You're designing the upper half of a quick release for a 13.8 kg instrument, 500 a year. Heights are from its joint with the ring below; angles run anticlockwise from above.

- **Ring:** a recess 93 mm across and 2.5 mm deep; three M4 screws at 51.5 mm radius (90°, 210°, 330°) stand 7 mm up.
- **Instrument:** its underside is at 18 mm. It rests by three 90° vee grooves on three 5 × 10 mm hardened pins, lying radially at 42 mm radius (105°, 225°, 345°), axes at 17.7 mm.
- **Draw nut:** M24 × 1 outside, from 9 to 17 mm, adjustable from above. It pulls up with 1,500 N.
- **Lock plate:** 88 mm across, from 3.5 to 7.5 mm. Its 8 mm wide lever swings from -110° (shut) to -65° (open), needs 20° spare past shut, and rises 0.22 mm as it opens. On the lever's anticlockwise side the plate is cut away to a 24 mm hub, and the lever's edge there meets a 4 × 12 mm pin, which stops it open.
- **Catch:** an M6 plunger at 115°, 5.3 mm up, pointing inward.

The clamp pulls the middle of this part up while three pins push its top down, so it is a thick roof over a cavity. With the instrument's 135 N, each pin carries 1,635 / 3 = 545 N. Taken as three cantilevers, 25 mm wide at the nut and 9.2 mm thick, the roof sees 545 N × 30 mm / 353 mm³ = 46 MPa. I turn it from 303 stainless, which bends about a third as much as aluminium would.

The pins are bonded in half-round grooves cut with a ball mill, and stand 2.5 mm proud. The roof's top is 0.3 mm below the instrument, so only the pins touch.

The cavity is 89 mm across and leaves 1 mm over the lock plate, which rises as it opens. A milled gate lets the lever through. It runs 2° past the lever's open position, so the stop pin and not the gate's end takes the blow. The M24 × 1 thread runs right through the roof, so the nut can be set from above.

The model, in CadQuery:

```python
"""Mount seat. z = 0 is the ring's underside, 18 mm below the joint."""

import math
import cadquery as cq

SLIP = 0.04  # play of the pilot in the ring's recess, on the radius
TIGHT = 0.02  # interference of a pressed pin or ring
PITCH = {2: 0.4, 2.5: 0.45, 3: 0.5, 4: 0.7, 5: 0.8, 6: 1, 8: 1.25, 12: 1.75}
MOUNT_H = 18
SEAT_D = 113
SEAT_H = 18
LOCK_Z, LOCK_T, LOCK_D, LOCK_PLAY = 21.5, 4, 88, 1  # play: under the seat's roof, for the thread lifts the plate as it opens
CATCH_TURN, CATCH_R, CATCH_Z, CATCH_FACE_D, CATCH_THREAD, CATCH_L = 115, 55.5, 23.3, 10, 6, 10.5  # the safety catch, an indexing plunger in the seat
SEAT_PIN, SEAT_PIN_R, SEAT_TURNS, SEAT_GAP = (5, 10), 42, (105, 225, 345), 0.3  # three half-sunk pins, on which the instrument's vees rest
LOCK_AT = -110
LOCK_TURN = 45
LOCK_SPARE = 20
LOCK_ARM_W = 8
LOCK_STOP = (4, 12)
LOCK_STOP_R = 38
LOCK_STOP_Z = 20.5
LOCK_STOP_ROOM = 2
LOCK_ROOF, SEAT_TOP = LOCK_Z + LOCK_T + LOCK_PLAY, MOUNT_H + SEAT_H - SEAT_GAP
DRAW_NUT = (24, 8)
MOUNT_SCREW_R = 51.5
MOUNT_PILOT = 93


def circle_of(r, count, start=0):
    turns = [math.radians(start + 360 * k / count) for k in range(count)]
    return [(r * math.cos(a), r * math.sin(a)) for a in turns]


def drill(body, z, points, d, depth):
    """Holes that go up from a level face at z."""
    return body.cut(cq.Workplane("XY", origin=(0, 0, z)).pushPoints(points).circle(d / 2).extrude(depth))


def tap(body, z, points, d, depth):
    """Blind threads, with the core hole three pitches deeper."""
    body = drill(body, z, points, d, depth)
    return drill(body, z, points, d - PITCH[d], depth + 3 * PITCH[d])


def dowel_holes(body, z, points, d, depth):
    """Blind and reamed, with the drilled hole 1 deeper."""
    body = drill(body, z, points, d, depth)
    return drill(body, z, points, round(d - 0.2, 1), depth + 1)


MOUNT_SCREWS = circle_of(MOUNT_SCREW_R, 3, 90)
LOCK_STOP_AT = circle_of(LOCK_STOP_R, 1, LOCK_AT + LOCK_TURN + math.degrees(math.asin((LOCK_ARM_W + LOCK_STOP[0]) / 2 / LOCK_STOP_R)))


def lock_gate():
    """The opening that the lever sweeps. It reaches neither end: the stop pin comes before one, and the clamp is tight before the other."""
    first, last = LOCK_AT - LOCK_SPARE, LOCK_AT + LOCK_TURN + LOCK_STOP_ROOM
    inner, outer, side = MOUNT_SCREW_R - 13, MOUNT_SCREW_R + 13, LOCK_ARM_W / 2

    def corner(turn, u, v):
        a = math.radians(turn)
        return (u * math.cos(a) - v * math.sin(a), u * math.sin(a) + v * math.cos(a))

    points = [corner(first, inner, -side)]
    for turn in (first, (first + last) / 2, last):
        points += [corner(turn, outer, -side), corner(turn, outer, side)]
    points.append(corner(last, inner, side))
    return cq.Workplane("XY", origin=(0, 0, low)).polyline(points).close().extrude(LOCK_ROOF - low)


def pin_bed():
    """A ball mill's groove along x, in which a seat pin is bonded."""
    d, length = SEAT_PIN
    r, k = d / 2, d / 2 * math.sqrt(0.5)
    start, end = SEAT_PIN_R - length / 2, SEAT_PIN_R + length / 2
    return (
        cq.Workplane("XZ", origin=(0, 0, SEAT_TOP))
        .moveTo(start - r, 0)
        .threePointArc((start - k, k), (start, r))
        .lineTo(end, r)
        .threePointArc((end + k, k), (end + r, 0))
        .close()
        .revolve(360, (0, 0, 0), (1, 0, 0))
    )


low, pilot, bore, bed = MOUNT_H - 2, MOUNT_PILOT / 2 - SLIP, DRAW_NUT[0] / 2, pin_bed()

seat = (
    cq.Workplane("XZ")
    .polyline([(bore, LOCK_ROOF), (LOCK_D / 2 + 0.5, LOCK_ROOF), (LOCK_D / 2 + 0.5, low), (pilot - 0.5, low), (pilot, low + 0.5),
               (pilot, MOUNT_H), (SEAT_D / 2, MOUNT_H), (SEAT_D / 2 - 1.5, SEAT_TOP), (bore, SEAT_TOP)])
    .close()
    .revolve(360, (0, 0, 0), (0, 1, 0))
    .edges("%CIRCLE")
    .filter(lambda e: e.radius() > SEAT_D / 2 - 2)
    .fillet(1)
)
seat = seat.cut(lock_gate())
for turn in SEAT_TURNS:
    seat = seat.cut(bed.rotate((0, 0, 0), (0, 0, 1), turn))

catch = cq.Workplane("YZ", origin=(CATCH_R, 0, CATCH_Z))
catch_face = catch.circle(CATCH_FACE_D / 2).extrude(2)
catch_thread = catch.circle(CATCH_THREAD / 2).extrude(-(CATCH_L + 2))
for tool in (catch_face, catch_thread):
    seat = seat.cut(tool.rotate((0, 0, 0), (0, 0, 1), CATCH_TURN))

seat = tap(seat, MOUNT_H, MOUNT_SCREWS, 4, 10)
seat = dowel_holes(seat, LOCK_ROOF, LOCK_STOP_AT, LOCK_STOP[0] - TIGHT, LOCK_STOP_Z + LOCK_STOP[1] - LOCK_ROOF)

result = seat
```
